- Purpose: the corner that joins a folding rotor arm to a drone's tube frame.
- Datum: frame centre, x outboard, y toward the nearer end, z from the tubes' mid-height.
- Frame: a tube along y at x 148 and one along x at y 195, both 25 wide and 50 high. M6 bolts at (153, 165), (153, 190), (100, 195), (124, 195); 8 mm pins at (153, 177.5), (112, 195).
- Arm: a 40 mm barrel whose axis passes (216.5, 231), 25° from x toward +y. It swings 115° toward −y on a vertical 12 mm pin at (209.5, 205.7). Its eye needs a 40 mm gap.
- Lock: a sleeve slides along the barrel and wedges a half-round tongue on the arm's root together with one on this corner. Their cone leans 4° a side (8° in all), is 50 mm across at (216.5, 231), and reaches 28 mm outward.
- Above or below: an M8 antenna post at (189, 222), M3 cover screws at (205, 184), (182, 243).
- Load: 265 N upward, 735 mm from the pin.
- Both hands, 4,000 a year.

Two cheeks, a pivot and a cone at 25° would waste most of a billet, so I investment-cast the corner in A356 and machine only its fits. It is symmetrical about mid-height. Turned over, it serves the other hand, and one tool makes all corners.

The cheeks, about 6 mm thick, grip the frame tubes from above and below. They are milled to 50.3 mm apart, and the bolts close them. Bosses round the pivot bring the gap down to the arm's 40 mm. Hexagon pockets outside take the pivot screw's head and keep its nut from turning.

A half-round tongue, 28 mm long, carries the lock's cone. It stands on a saddle 12 mm thick, because the arm's bending enters there. The cone and its 40.1 mm bore are turned, since cast faces would not wedge evenly.

A 4 mm back wall ties the cheeks. On the folding side a short jamb does so, and stops where the arm must swing through. Paint protects the casting.

The model, in CadQuery:

```python
"""Arm socket. The corner that an arm hangs in: two cheeks round the pivot, and a conical half-round tongue for the lock sleeve. The same piece, turned over, serves the other hand."""

import math
import cadquery as cq

ARM_ANGLE = 25
ARM_X, ARM_Y = 216.5, 231  # where the tube's axis leaves the socket
TUBE_D = 40
PIVOT_S = -17
PIVOT_N = -20
BOX_H = 50
BOX_W = 25
SIDE_X = 148
BEAM_Y = 195
SOCKET_BOLTS, BEAM_BOLTS, BOLT_HOLE = (165, 190), (100, 124), 6.6
BOLT_ASIDE = 5  # the side members' bolts stand outboard and leave a 10.5 mm way for the leads
BOLT_X = SIDE_X + BOLT_ASIDE
DOWEL_D = 8
DOWEL_X = sum(BEAM_BOLTS) / 2
STUB_Y = sum(SOCKET_BOLTS) / 2
CHEEK, EYE_GAP, EYE_D, NUT_POCKET, SADDLE_T = 6, 40, 22, 4.6, 12
PIN_D = 12
SEAT_PLAY, SEAT_X, SEAT_Y, SEAT_TOOL, SEAT_LEAD, MILL_STOCK = 0.15, 162, 212, 20, 1.5, 0.5  # the cheeks are milled where they grip the box tubes, and so are the tubes' narrow faces
SOCKET_HALF, CHEEK_IN = BOX_H / 2 + CHEEK, BOX_H / 2 + SEAT_PLAY - MILL_STOCK
EAR_OUT, EAR_IN, EAR_BASE, EAR_WALL = 27, -35, (171, 140), 4
TONGUE_D, TONGUE_LENGTH, CONE, COLLAR_D, COLLAR_W = 50, 28, 4, 53.5, 2
SADDLE_BORE = TUBE_D + 0.1
CAST_STOCK = 0.8
ANTENNA_AT, EAR_SCREWS = (189, 222), ((205, 184), (182, 243))
STUD_D = 8
FLANK_X = 168


def sin(a):
    return math.sin(math.radians(a))


def cos(a):
    return math.cos(math.radians(a))


def tan(a):
    return math.tan(math.radians(a))


def on_arm(s, n):
    """A point along and beside the rear left arm, in the aircraft's plan."""
    return ARM_X + s * cos(ARM_ANGLE) - n * sin(ARM_ANGLE), ARM_Y + s * sin(ARM_ANGLE) + n * cos(ARM_ANGLE)


def cone_d(s):
    """Across the socket's tongue and the root's, which the lock sleeve wedges together."""
    return TONGUE_D - 2 * s * tan(CONE)


PIVOT = on_arm(PIVOT_S, PIVOT_N)
EAR_BACK = on_arm(0, EAR_OUT)[1]
SOCKET_IN, TAB_X = SIDE_X - BOX_W / 2 - 1.5, BEAM_BOLTS[0] - 10
SOCKET_HOLES, SOCKET_DOWELS = [(BOLT_X, y) for y in SOCKET_BOLTS] + [(x, BEAM_Y) for x in BEAM_BOLTS], [(BOLT_X, STUB_Y), (DOWEL_X, BEAM_Y)]


def socket_plan():
    tab, y0, y1 = TAB_X, BEAM_Y - BOX_W / 2, BEAM_Y + BOX_W / 2
    return [on_arm(0, EAR_OUT), (SOCKET_IN, EAR_BACK), (SOCKET_IN, y1 + 18), (tab, y1), (tab, y0), (SOCKET_IN, y0), (SOCKET_IN, SOCKET_BOLTS[0] - 12), (FLANK_X - 4, EAR_BASE[1]), EAR_BASE, on_arm(0, EAR_IN)]


def jamb_outline():
    """The wall that ties the cheeks on the side toward which the arm folds."""
    base = cq.Vector(*EAR_BASE, 0)
    along = (cq.Vector(*on_arm(0, EAR_IN), 0) - base).normalized()
    inward, jamb = cq.Vector(-along.y, along.x, 0) * EAR_WALL, base + along * 44
    return [(p.x, p.y) for p in (base, jamb, jamb + inward, base + inward)]


def seat_room():
    """What the mill takes from between the cheeks, with a lead-in at the tip of the beam's tab."""
    half, r, tab = BOX_H / 2 + SEAT_PLAY, SEAT_TOOL / 2, TAB_X
    room = (
        cq.Workplane("XY")
        .box(SEAT_X, SEAT_Y + r, 2 * half, centered=(False, False, True))
        .edges("|X and >Y")
        .fillet(r)
    )
    lead = (
        cq.Workplane("XZ")
        .polyline([(tab - 1, -half - SEAT_LEAD - 1), (tab + SEAT_LEAD, -half), (tab + SEAT_LEAD, half), (tab - 1, half + SEAT_LEAD + 1)])
        .close()
        .extrude(-300)
    )
    return room, lead


heel = on_arm(-SADDLE_T, EAR_OUT + (SADDLE_T * sin(ARM_ANGLE) - EAR_WALL) / cos(ARM_ANGLE))

# One cheek with its eye, then its mirror image
eye = cq.Workplane("XY", origin=(*PIVOT, EYE_GAP / 2)).circle(EYE_D / 2).extrude(BOX_H / 2 + 1 - EYE_GAP / 2)
nut_pocket = (
    cq.Workplane("XY", origin=(*PIVOT, SOCKET_HALF))
    .polygon(6, 14.2 / cos(30))  # takes the pivot screw's head or its nut
    .extrude(-NUT_POCKET)
)
socket = (
    cq.Workplane("XY", origin=(0, 0, CHEEK_IN))
    .polyline(socket_plan())
    .close()
    .extrude(SOCKET_HALF - CHEEK_IN)
    .union(eye)
    .cut(nut_pocket)
)
socket = socket.union(socket.mirror("XY"))

# The back wall, with the thick saddle that the tongue stands on, and the jamb
back_wall = [on_arm(0, 2), on_arm(0, EAR_OUT), (SOCKET_IN, EAR_BACK), (SOCKET_IN, EAR_BACK - EAR_WALL), heel, on_arm(-SADDLE_T, 2)]
for outline in (back_wall, jamb_outline()):
    socket = socket.union(cq.Workplane("XY").polyline(outline).close().extrude(CHEEK_IN, both=True))

# The tongue and its collar, drawn along and beside the arm
arm = cq.Plane(origin=(ARM_X, ARM_Y, 0), xDir=(cos(ARM_ANGLE), sin(ARM_ANGLE), 0), normal=(0, 0, 1))
tongue_side = (
    cq.Workplane(arm)
    .center(-1, 2)
    .box(TONGUE_LENGTH + 2, TONGUE_D, 2 * TONGUE_D, centered=(False, False, True))
)
tongue = (
    cq.Workplane(arm)
    .polyline([
        (0, 0),
        (0, -COLLAR_D / 2),
        (COLLAR_W, -TONGUE_D / 2 - CAST_STOCK),
        (COLLAR_W, -cone_d(COLLAR_W) / 2),
        (TONGUE_LENGTH, -cone_d(TONGUE_LENGTH) / 2),
        (TONGUE_LENGTH, 0),
    ])
    .close()
    .revolve(360, (0, 0, 0), (1, 0, 0))
    .intersect(tongue_side)
)
bore = (
    cq.Workplane(cq.Plane(
        origin=(*on_arm(-SADDLE_T - 1, 0), 0),
        xDir=(sin(ARM_ANGLE), -cos(ARM_ANGLE), 0),
        normal=(cos(ARM_ANGLE), sin(ARM_ANGLE), 0),
    ))
    .circle(SADDLE_BORE / 2)
    .extrude(SADDLE_T + TONGUE_LENGTH + 2)
)
socket = socket.union(tongue).cut(bore)

for room in seat_room():
    socket = socket.cut(room)
for spots, d in (([PIVOT], PIN_D), (SOCKET_HOLES, BOLT_HOLE), (SOCKET_DOWELS, DOWEL_D), ([ANTENNA_AT], STUD_D), (EAR_SCREWS, 3)):
    socket = socket.cut(cq.Workplane("XY").pushPoints(spots).circle(d / 2).extrude(SOCKET_HALF + 1, both=True))

result = socket
```
